In each phase of a tap changer, 500 A must pass continuously from a contact holder to the foot of a vacuum interrupter beside it, both standing on this part. From the interrupter's axis, the holder's M8 screw is 49 mm outward and 3 mm towards a resin cheek whose face is 19 mm away; the interrupter's foot is 28 mm across with an M10 thread, the holder's underside begins 28 mm outward and is 34 mm long, and both rest 8 mm above a resin floor, through which their screws come from below, in holes of 21 mm that let the heads through to this part. The interrupter presses down with 170 N, the oil around it reaches 90 °C, and 900 pieces are needed each year.

The two feet are level and 8 mm above the floor, so a flat bar is all it takes: 30 x 8 mm ETP copper, sawn to 78 mm, drilled and silver plated for the two clamped joints.

The current crosses a free length of about 14 mm between the foot and the holder, where the section is whole: 30 x 8 = 240 mm², or 2.1 A/mm² at 500 A. The holes, 10.5 mm for the M10 and 9 mm for the M8, lie under the feet, where the copper above shares the current.

The width of 30 mm carries the whole 28 mm foot and stays 3 mm off the cheek. Behind the interrupter's axis the bar runs on for 16 mm, 2 mm past the foot, and in front it reaches under almost all of the holder. The 170 N is thus spread over the resin floor. The screw heads clamp copper to copper, with no resin in between to creep.

The part in build123d (millimetres):

```python
"""Main link.

The origin is on the tap changer's shaft, 43 mm above the bar's top; x points outward, y to the cheek, z up.
The interrupter's axis is at x = 104, y = 27.
"""

from build123d import *

CUT = Mode.SUBTRACT
FLOOR_Z = -51
SEAT_Z = -43
BOTTLE_X = 104
BOTTLE_Y = 27
FINGER_Y = 30
HOLDER_BOLT_X = 153


def on(points, z):
    return [Pos(x, y, z) for x, y in points]


def outline(points):
    """A polygon; a third number rounds that corner."""
    with BuildSketch() as sketch:
        Polygon(*[p[:2] for p in points], align=None)
        for u, v, radius in [p for p in points if len(p) == 3]:
            fillet(sketch.vertices().sort_by_distance((u, v, 0))[0], radius)
    return sketch.sketch


def slab(sketch, z0, z1, mode=Mode.ADD, at=Pos(), taper=0):
    way = Plane(at).z_dir * (1 if z1 > z0 else -1)
    faces = [f if f.normal_at().dot(way) > 0 else -f for f in (at * Pos(0, 0, z0) * sketch).faces()]
    extrude(faces, abs(z1 - z0), taper=taper, mode=mode)


def block(x0, x1, y0, y1, z0, z1, mode=Mode.ADD):
    slab(outline([(x0, y0), (x1, y0), (x1, y1), (x0, y1)]), z0, z1, mode)


def sunk(places, points):
    tool = Solid.revolve((Plane.XZ * outline(points)).face(), 360, Axis.Z)
    add([place * tool for place in places], mode=CUT)


def drilled(places, d, depth, point=False):
    sunk(places, [(0, 0), (d / 2, 0), (d / 2, -depth), (0, -depth - 0.3 * d * point)])


BOTTLES = [(BOTTLE_X, BOTTLE_Y), (BOTTLE_X, -BOTTLE_Y)]  # the interrupter on this part, and a second one that is not

with BuildPart() as p:
    block(BOTTLE_X - 16, HOLDER_BOLT_X + 13, BOTTLE_Y - 14, BOTTLE_Y + 16, FLOOR_Z, SEAT_Z)
    drilled(on(BOTTLES[:1], SEAT_Z), 10.5, 8)
    drilled(on([(HOLDER_BOLT_X, FINGER_Y)], SEAT_Z), 9, 8)

result = p.part
```
